This nut locks a bayonet fibre plug to its port: push, turn clockwise, let go. z is zero at the plug body's nose and runs toward the cable.

At rest a spring, 6.0 mm outside, presses on the nut at z 15.3 with 4.5 N, rising 2.06 N/mm. A clip 7.0 across stops the nut at z 16.0. The body there is 4.0 mm; a 4.6 shoulder at z 11.0 ends the forward stroke. The body's key reaches 3.4 from the axis.

The port is a 7.0 mm barrel with two opposite 1.6 mm pins, at z 3.4 when mated (2.6 to 3.8 occurs). Locked, the spring should give 7 to 12 N. Cable pull can put 25 N on each pin. A boot 7.5 across starts at z 16.7. Dies here have two side slides at most. 200,000 a year, 500 matings.

Two hooked slots and a finger grip would take several cuts on a turned part, so I die cast the nut in zinc, then tumble and plate it. The core forms the bore and the slots' straight entries. Two slides form the hooks, one for each pin.

The bore is 7.4 mm at the mouth, over the 7.0 barrel. Slots are 2.0 mm wide with flared mouths. After 50° of turn the pins drop 1.0 mm behind a bevelled lip. The nut's front is at z 2.2 at rest. Locked on the usual pins it stands 2.2 mm forward, for 9.1 N; the extreme pins give 8.2 and 10.7 N. The earliest pins need 4.0 mm of push to pass the lip, within the 4.3 available.

The sleeve is 8.9 mm outside, with a wall of about 0.6 at the mouth. Behind it the grip is 10.2 mm with 30 flutes. A 0.7 mm flange takes spring and clip.

CAD program (CadQuery, mm):

```python
"""ST nut, drawn with z zero at its own front; ST_SPRING_Z, NUT_SEAT_Z, CLIP_Z and NUT_Z count from the plug body's nose."""

from math import radians, sin, sqrt, tan
import cadquery as cq

CAST_SLOPE = tan(radians(1))
PLAY = 0.2  # between pieces that slide
BREAK = 0.2  # on edges
LEAD, LEAD_SLOPE = 0.15, tan(radians(30))  # entry cone at the bore's mouth
ST_SPRING_Z = 6.5
ST_SHAFT_D = 4.0
ST_SPRING = dict(wire=0.6, outer=6.0, active_coils=3.5, free_length=11.0, fitted_length=8.8)  # preset
NUT_SEAT_Z, NUT_FLANGE = ST_SPRING_Z + ST_SPRING["fitted_length"], 0.7
CLIP_Z = NUT_SEAT_Z + NUT_FLANGE
NUT_Z, NUT_L, SLEEVE_D, SLEEVE_L, KNURL_D = 2.2, 14.0, 8.9, 7.5, 10.2
NUT_MOUTH, NUT_RECESS, NUT_CHAMFER = 7.4, 8.2, 0.5
FLUTES, FLUTE_D, FLUTE_L = 30, 0.6, 4.6
SLOT_W, SLOT_DEPTH, SLOT_LIP, SLOT_FLARE, SLOT_TURN = 2.0, 6.0, 3.6, 0.7, 50  # the pins drop 1.0 behind the lips
PIN_D = 1.6


def profile(*points):
    """An outline of (x, z) points, to be revolved about z."""
    return cq.Workplane("XZ").polyline(points).close()


def nut_bore():
    depth, hole = NUT_SEAT_Z - NUT_Z, (ST_SHAFT_D + PLAY) / 2
    return profile((0, 0), (NUT_MOUTH / 2 + LEAD, 0), (NUT_MOUTH / 2, LEAD / LEAD_SLOPE), (NUT_MOUTH / 2 - depth * CAST_SLOPE, depth),
                   (hole + NUT_FLANGE * CAST_SLOPE, depth), (hole, depth + NUT_FLANGE), (0, depth + NUT_FLANGE)).revolve(360, (0, 0), (0, 1))


def slot_entry():
    """The straight way in for a socket's pin, flared at the mouth."""
    r = SLOT_W / 2
    wide = r + SLOT_DEPTH * CAST_SLOPE
    return (
        cq.Workplane("XZ")
        .polyline([(-wide - SLOT_FLARE, 0), (wide + SLOT_FLARE, 0), (wide, SLOT_FLARE), (r, SLOT_DEPTH), (-r, SLOT_DEPTH), (-wide, SLOT_FLARE)])
        .close()
        .extrude(SLEEVE_D)
        .edges("|Y").edges(">Z").edges("<X").fillet(PIN_D / 2)
        .rotate((0, 0, 0), (0, 0, 1), -SLOT_TURN)
    )


def slot_hook():
    """From the entry over the bevelled lip, and forward into the detent, which lies square to the pin."""
    r, entry = SLOT_W / 2, -NUT_MOUTH / 2 * sin(radians(SLOT_TURN))
    edge = sqrt((r + BREAK) ** 2 - BREAK**2)  # where the rounding of the detent's edge begins
    share = r / (r + BREAK)
    return (
        cq.Workplane("XZ")
        .moveTo(entry, SLOT_LIP - SLOT_FLARE)
        .lineTo(entry + r, SLOT_LIP)
        .lineTo(-edge, SLOT_LIP)
        .tangentArcPoint((-edge * share, SLOT_LIP - BREAK * share), relative=False)
        .threePointArc((0, SLOT_LIP - r), (r, SLOT_LIP))
        .lineTo(r, SLOT_DEPTH - PIN_D / 2)
        .tangentArcPoint((r - PIN_D / 2, SLOT_DEPTH), relative=False)
        .lineTo(entry, SLOT_DEPTH)
        .close()
        .extrude(SLEEVE_D)
    )


sleeve, knurl, floor = SLEEVE_D / 2, KNURL_D / 2, CLIP_Z - NUT_Z
rim, ribs = sleeve - SLEEVE_L * CAST_SLOPE, knurl - FLUTE_L * CAST_SLOPE
nut = profile((0, 0), (rim - BREAK, 0), (rim, BREAK), (sleeve, SLEEVE_L), (ribs - BREAK, SLEEVE_L), (ribs, SLEEVE_L + NUT_CHAMFER),
              (knurl, SLEEVE_L + FLUTE_L), (knurl, NUT_L - NUT_CHAMFER), (knurl - NUT_CHAMFER, NUT_L), (NUT_RECESS / 2, NUT_L),
              (NUT_RECESS / 2 - (NUT_L - floor) * CAST_SLOPE, floor), (0, floor)).revolve(360, (0, 0), (0, 1))

flute = cq.Solid.makeCone(FLUTE_D / 2 + FLUTE_L * CAST_SLOPE, FLUTE_D / 2, FLUTE_L)
flutes = (
    cq.Workplane("XY", origin=(0, 0, SLEEVE_L))
    .polarArray(knurl, 0, 360, FLUTES)
    .eachpoint(lambda loc: flute.moved(loc))
)
nut = nut.cut(flutes).cut(nut_bore())

for turn in (0, 180):
    for slot in (slot_entry(), slot_hook()):
        nut = nut.cut(slot.rotate((0, 0, 0), (0, 0, 1), turn))

result = nut
```
